Between a hollow strain wave gear and the next link of a robot arm sits a part that centres the link, keeps the gear's grease in and holds a wire tube. Zero is the gear's output face, positive toward the link. The gear's output ring is 85 mm outside and 63 mm inside, with sixteen M4 threads on a 77 mm circle. A fast motor shaft, 24 mm across, ends at +0.5 mm; its lip seal, 24 x 32 x 4, lies at -4 to 0. The link has a 40 mm bore at least 3.5 mm deep and is clamped by the same sixteen screws. The tube is 18 mm outside and 16 mm inside, runs back through the shaft to -107 mm, turns in a bush in the shaft's tail at -97 to -82, and must stay on the axis. Peak torque is 225 N m and tilt about 200 N m. We build 120 a year.

Everything here shares one axis, so it is a turned part in 6061, with its screw holes drilled in a jig.

Toward the gear, a 63 mm pilot, 2 mm deep, centres it in the output ring. A collar carries the seal in a 32 mm seat. Behind the seal a recess 27 mm wide and 1 mm deep leaves 0.5 mm between the flange and the end of the spinning shaft.

The plate is 85 mm across, like the ring, and 6 mm thick. Torque passes by friction: 225 / (0.0385 × 16) = 365 N a screw, so at a friction of 0.15 each must clamp with 2.4 kN. Tilt takes off up to 0.65 kN, and an M4 of class 12.9 gives more than both.

Toward the link, a 40 mm spigot stands 3 mm high, short of the bore's 3.5. The wire tube is glued into an 18 mm bore and stops against a 16 mm lip, so its inside runs on without a step. That bore is only 5 mm long, and 0.04 mm of play in it would let the tube's far end stray by 0.04 / 5 × 110 = 0.9 mm, so the glue cures with the tube's tail in the shaft's bush.

The part in CadQuery (millimetres):

```python
"""Output flange."""

import cadquery as cq

CLEAR = {3: 3.4, 4: 4.5, 5: 5.5, 6: 6.6, 8: 9}
SLIP = 0.04

SIZE_25 = dict(m=4, out_d=85, out_circle=77, cup=61)
NOSE_SEAL = (24, 32, 4)
FLANGE_T = 6
LINK_PILOT = 40
WIRE_TUBE_D = 18


def half_section(*points):
    """The half section (diameter, z) of a turned piece; a third number chamfers that corner."""
    corners, path = [cq.Vector(p[0] / 2, p[1]) for p in points], []
    for k, p in enumerate(points):
        here, others = corners[k], (corners[k - 1], corners[(k + 1) % len(points)])
        path += [here + (other - here).normalized() * p[2] for other in others] if len(p) > 2 else [here]
    return cq.Workplane("XZ").polyline([(v.x, v.y) for v in path]).close()


def output_flange(size):
    """Closes the gear's grease room, centres the next link and carries the wire tube."""
    pilot, spigot, top, (_, seal, w) = size["cup"] + 2 - SLIP, LINK_PILOT - SLIP, FLANGE_T + 3, NOSE_SEAL
    body = half_section(
        (WIRE_TUBE_D, 1, 0.3), (27, 1), (27, 0), (seal, 0), (seal, -w, 0.5), (seal + 5, -w, 0.5), (seal + 5, -2),
        (pilot, -2, 0.5), (pilot, 0), (size["out_d"], 0, 0.3), (size["out_d"], FLANGE_T, 0.5),
        (spigot, FLANGE_T), (spigot, top, 0.5), (WIRE_TUBE_D - 2, top, 1.5), (WIRE_TUBE_D - 2, FLANGE_T),
        (WIRE_TUBE_D, FLANGE_T),
    ).revolve(360, (0, 0, 0), (0, 1, 0))
    screws = (
        cq.Workplane("XY")
        .polarArray(size["out_circle"] / 2, 180 / 16, 360, 16)
        .circle(CLEAR[size["m"]] / 2)
        .extrude(FLANGE_T)
    )
    return body.cut(screws)


result = output_flange(SIZE_25)
```
